A dispensing machine's desk has legs of 50 mm square tube, and this crosspiece spans the 920 mm between two of them; each desk needs three, 600 a year. Two of them, one above the other, carry an electrical plate of about 12 kg on M4 screws 435 mm either side of the middle, and the third, flush with the rear legs, holds the lower edges of two removable panels on M4 screws 75 and 435 mm either side of the middle. All screws enter from behind at mid-height, the panels must lie flat, and the desk stands indoors in a workshop.

One piece should serve all three places, so it gets all four screw points; the two that carry the plate leave the inner pair empty.

It is S235 tube, 50 x 50 x 3 mm, sawn to 920 mm so that it fits between the legs and can be welded to them. Strength does not set the section. Two ties share 12 kg, and even 59 N at mid-span gives 59 x 920 / 4 / 7,900 mm³ = 1.7 MPa. The legs' own size brings all faces flush and adds no second stock.

A 3 mm wall is too thin for a lasting M4 thread, so the rear face has four 6 mm holes for rivet nuts. Each hole is countersunk by 0.4 mm, which sinks the nut's head and lets the panels lie flat. The holes are drilled in a jig.

The part in CadQuery (millimetres):

```python
"""Tie."""

import cadquery as cq

TUBE, TUBE_WALL, TUBE_R = 50, 3, 5  # frame tube
LEAD_IN = 0.4
RIVET_NUT_D = 6
LEG_X = 485
TIE_L = 2 * LEG_X - TUBE
SERVICE_X = 255
SERVICE_HOLES = (-180, 180)


def tube(width, height, length):
    bore = (
        cq.Workplane("XY")
        .box(length, width - 2 * TUBE_WALL, height - 2 * TUBE_WALL)
        .edges("|X")
        .fillet(TUBE_R - TUBE_WALL)
    )
    return cq.Workplane("XY").box(length, width, height).edges("|X").fillet(TUBE_R).cut(bore)


def rivet_nut_holes(body, plane, points, depth):
    """From the face in to the tube's middle, countersunk for the head."""
    return (
        body.copyWorkplane(plane)
        .pushPoints(points)
        .cskHole(RIVET_NUT_D, RIVET_NUT_D + 2 * LEAD_IN, 90, depth)
    )


result = rivet_nut_holes(
    tube(TUBE, TUBE, TIE_L),
    cq.Workplane("ZX", origin=(0, TUBE / 2, 0)),
    [(0, s * SERVICE_X + x) for s in (-1, 1) for x in SERVICE_HOLES],
    TUBE / 2,
)
```
